Between two stacked mains boards in an energy meter, a barrier must stop the upper board's solder ends, which stand 1.4 mm out below it, from arcing to the parts underneath at 400 V and in 4 kV surges. It lies 2.79 mm below the upper board on the steps of four posts; heights count from that board's lower edge and widths from its centre line, and the posts stand at heights 17 and 41 mm, 1.4 mm thick, with steps from 13.4 to 14.5 mm out and the post rising beyond. The topmost solder ends, a row of five from 2.4 to 12.6 mm to the left, stand at height 46.8 mm. Two 0.64 mm pins pass through, 10.8 mm to the right at heights 6.5 and 14.1 mm, under a header body 2.54 mm high; the case walls are 32.3 mm apart, an antenna lead needs the space above 47.5 mm to the right of the centre line, a connector between the boards starts at 49.5 mm to the left of it, and 100,000 a year, laid in by hand, must stand 73 °C.

Only 2.79 - 2.54 = 0.25 mm is left under the header's body, so this has to be a film. Polycarbonate film of 0.25 mm is stiff enough to lie flat on four posts and is flame-retardant in this grade. A 4 kV surge puts 4 / 0.25 = 16 kV/mm across it, which such film should stand; the surge test must confirm it. It is cut with a steel-rule die.

The sheet measures 31.2 x 48.5 mm. That leaves 0.5 mm to each case wall. If it ended at 45.5 mm across its whole width, it would stop 1.3 mm short of the topmost five solder ends, which would stand bare over the parts underneath. At 48.5 mm it reaches 1.4 mm past these ends, or 0.6 mm with the film slipped down, and stays 1 mm below the connector, or 0.2 mm with the film slipped up. Only the right-hand part ends at 45.5 mm, to keep clear of the antenna lead. This cut-out begins 0.5 mm to the left of the centre line, more than the film can shift sideways.

Four edge notches fit round the posts and locate it without glue. They leave 0.2 mm sideways and 0.8 mm up and down, and the film rests on 0.9 mm of each step.

The two pin holes are 3 mm wide. They leave 1 mm round a pin, more than the sheet can shift, so the upper board plugs in without catching the film.

The part in CadQuery (millimetres):

```python
"""Insulating sheet; y = 0 lies 32 mm above the upper board's lower edge, x = 0 on its centre line."""

import cadquery as cq

PLAY = 0.1
POST_X = 13.3
POST_Y = (-15, 9)
POST_STEP = 1.1
POWER_W = 31.2
POWER_Y = (-32, 23.5)
POWER_CUT_Y = 13.5
GRID = 2.54
SHEET_T = 0.25
SHEET_R = 0.5
SHEET_HOLE = 3
SHEET_TOP = 16.5  # past the topmost solder ends
SHEET_CUT_X = -0.5  # the antenna lead's space begins at x = 0
MAINS_AT = (10.8, -21.7)
POSTS = [(side, y) for side in (-1, 1) for y in POST_Y]
MAINS_PINS = [(0, k * 1.5 * GRID) for k in (-1, 1)]


def shifted(points, by):
    return [(x + by[0], y + by[1]) for x, y in points]


def sheet_blank():
    """Lies on the steps of the base's posts, clear of the housing's walls."""
    return (
        cq.Workplane("XY")
        .moveTo(0, (POWER_Y[0] + SHEET_TOP) / 2)
        .rect(POWER_W, SHEET_TOP - POWER_Y[0])
        .extrude(SHEET_T)
        .moveTo(SHEET_CUT_X, POWER_CUT_Y)  # way for the antenna lead
        .rect(POWER_W, POWER_W, centered=False)
        .extrude(SHEET_T, combine="cut")
        .pushPoints([(side * POWER_W / 2, y) for side, y in POSTS])
        .rect(POWER_W - 2 * (POST_X + POST_STEP - PLAY), SHEET_HOLE)
        .extrude(SHEET_T, combine="cut")
    )


sheet = (
    sheet_blank()
    .edges("|Z")
    .fillet(SHEET_R)
    .pushPoints(shifted(MAINS_PINS, MAINS_AT))
    .circle(SHEET_HOLE / 2)
    .extrude(SHEET_T, combine="cut")
)

result = sheet
```
